This part is the output face of a humanoid robot's knee drive: the knee's crank is screwed to it. Heights count from the face on which the crank sits.

- Crank: 9 mm thick, with a 20 mm centring bore.
- Output bearing: inner ring with a 50 bore and 64.5 outside, its front 3 below the datum. The housing's lip in front of it is 74 inside.
- Gear carrier: comes up inside the same ring to 7.5 below, and must not touch this part, so that the screws clamp the ring between them.
- Crank and carrier share a 38 mm circle: eight M6 screws of class 12.9, at 40 to 320° in steps of 40°, and a 5 mm dowel at 0°. The dowel is a slip fit in both.
- Load: 240 N·m peak, and up to 9 kN across the axis.
- 60 a year.

Friction under the screws has to carry the knee. Eight M6 at 15.5 kN each, on a radius of 19 mm and at a friction of 0.15, grip 353 N·m against the 240 asked for, and 18.6 kN across against 9. Both loads can come at once, and then friction alone falls short: the torque puts 1.58 kN on each screw and the cross load 1.13, which add up to 2.70 at the worst-placed one, and it grips 2.33. So the crank's seat must be degreased and set with retaining compound: on its 1600 mm², even 5 MPa adds 1 kN a screw. The dowel and the centring pilot stand beside the screws.

The part is turned from 7075, then drilled and reamed. A 56 mm collar, 3 thick, bears on the bearing's inner ring and stays well inside the housing's lip. Below it a 50.008 mm spigot is a light press in the ring. Collar and spigot together are 7 mm thick, which leaves 0.5 to the carrier, so the screws really clamp the ring.

The 6.6 mm screw holes leave 2.7 mm to the spigot's edge. The dowel is pressed in here, since it slips in the other two. A pilot of 19.97 mm, 2 high, centres the crank.

The part in CadQuery (millimetres):

```python
"""Knee output flange."""

import cadquery as cq

CLEARANCE = 6.6  # M6
LEAD = 0.5  # lead-in chamfer
PLAY = 0.03  # a spigot is this much under its H7 bore
RACE_GRIP = 0.008
LIP = 3
BEARING_BORE = 50
OUT_CIRCLE = 38
DOWEL = 5
PILOT = 20
PILOT_H = 2
FLANGE_T = LIP + 4

bore, pilot = BEARING_BORE + RACE_GRIP, PILOT - PLAY
collar = BEARING_BORE + 2 * LIP

# corners (diameter, z)
flange_profile = [
    (0, PILOT_H),
    (pilot - 2 * LEAD, PILOT_H),
    (pilot, PILOT_H - LEAD),
    (pilot, 0),
    (collar - 2 * LEAD, 0),
    (collar, -LEAD),
    (collar, -LIP),
    (bore, -LIP),
    (bore, LEAD - FLANGE_T),
    (bore - 2 * LEAD, -FLANGE_T),
    (0, -FLANGE_T),
]

result = (
    cq.Workplane("XZ")
    .polyline([(d / 2, z) for d, z in flange_profile])
    .close()
    .revolve(360, (0, 0), (0, 1))
    # output screws
    .copyWorkplane(cq.Workplane("XY"))
    .polarArray(OUT_CIRCLE / 2, 40, 280, 8)
    .circle(CLEARANCE / 2)
    .cutBlind(-FLANGE_T)
    # dowel, in the free place on the screw circle
    .copyWorkplane(cq.Workplane("XY"))
    .pushPoints([(OUT_CIRCLE / 2, 0)])
    .circle(DOWEL / 2)
    .cutBlind(-FLANGE_T)
)
```
